On the upright front face of a teleprinter's cover, a 216 mm wide draft has to stand where the typist can read it, and this piece holds its lower edge. Distances run up the face from its lower corner: the corner's bend ends at 6.3 mm, and a slide-rod bracket begins at 20 mm, 142 to 156 mm right of the centre line. Four 4.5 mm holes for plug welds lie 12.2 mm up the face, 45 and 135 mm to either side of the centre line. The keyboard opening starts 13 mm down the sloping panel below the corner, so the piece may stand out no more than 20 mm from the face, a painted steel sheet 1.21 mm thick. It carries only paper, under 1 N, in dry rooms. We need 1,200 a year.

A long U channel gives the sheets a floor, a front lip and a back leg to fix to the face. It is DC01, 1.21 mm, like the face it is welded to: laser cut, brushed along its edges, bent and painted with the cover.

It is 312 mm long, so a 216 mm sheet need not be exactly centred; the rod's bracket leaves it 34 mm on the right. It stands out 16 mm, within the 20 mm allowed. The front lip is 12 mm high: set just above the corner's bend, the tray ends below the rod's bracket. The lip's end corners are rounded to 2 mm for the hand.

The back leg is only 9 mm high. It is bent first, and being low it leaves room for the brake's punch when the front lip follows. Its flat back is plug welded from inside the cover, so no screw heads stand in the paper's way.

CAD program (OpenSCAD, mm):

```openscad
/*
Copy tray.

Z runs up the face from the tray's underside, which sits 6.5 mm above the face's lower corner.
Y runs from the front of the lip in to the face, at TRAY_DEEP.
*/

$fn = 96;

T = 1.21;  // panels and brackets, 18 gauge
LIP_R = 2;  // the lips' corners are rounded for the hand
TRAY_W = 312;
TRAY_H = 12;
TRAY_DEEP = 16;
TRAY_BACK = 9;  // a low back leg leaves room for the brake's punch

eps = 0.01;

// one side of the sheet, with bends of radius r, up to height h
module trough(r, h) {
    hull() {
        for (y = [2 * T, TRAY_DEEP - 2 * T])
            translate([y, 2 * T]) circle(r = r);
        translate([2 * T - r, h - 1])
            square([TRAY_DEEP - 4 * T + 2 * r, 1]);
    }
}

module profile() {
    difference() {
        // the bends have one thickness inside
        trough(2 * T, TRAY_H);
        trough(T, TRAY_H + eps);

        // low back leg
        translate([TRAY_DEEP / 2, TRAY_BACK])
            square([TRAY_DEEP, TRAY_H]);
    }
}

// front view, with the lip's rounded top corners
module front() {
    hull() {
        for (x = [-1, 1])
            translate([x * (TRAY_W / 2 - LIP_R), TRAY_H - LIP_R])
                circle(r = LIP_R);
        translate([-TRAY_W / 2, -eps])
            square([TRAY_W, 1]);
    }
}

module tray() {
    intersection() {
        rotate([90, 0, 90])
            linear_extrude(height = TRAY_W, center = true)
                profile();
        translate([0, TRAY_DEEP + eps, 0])
            rotate([90, 0, 0])
                linear_extrude(height = TRAY_DEEP + 2 * eps)
                    front();
    }
}

tray();
```
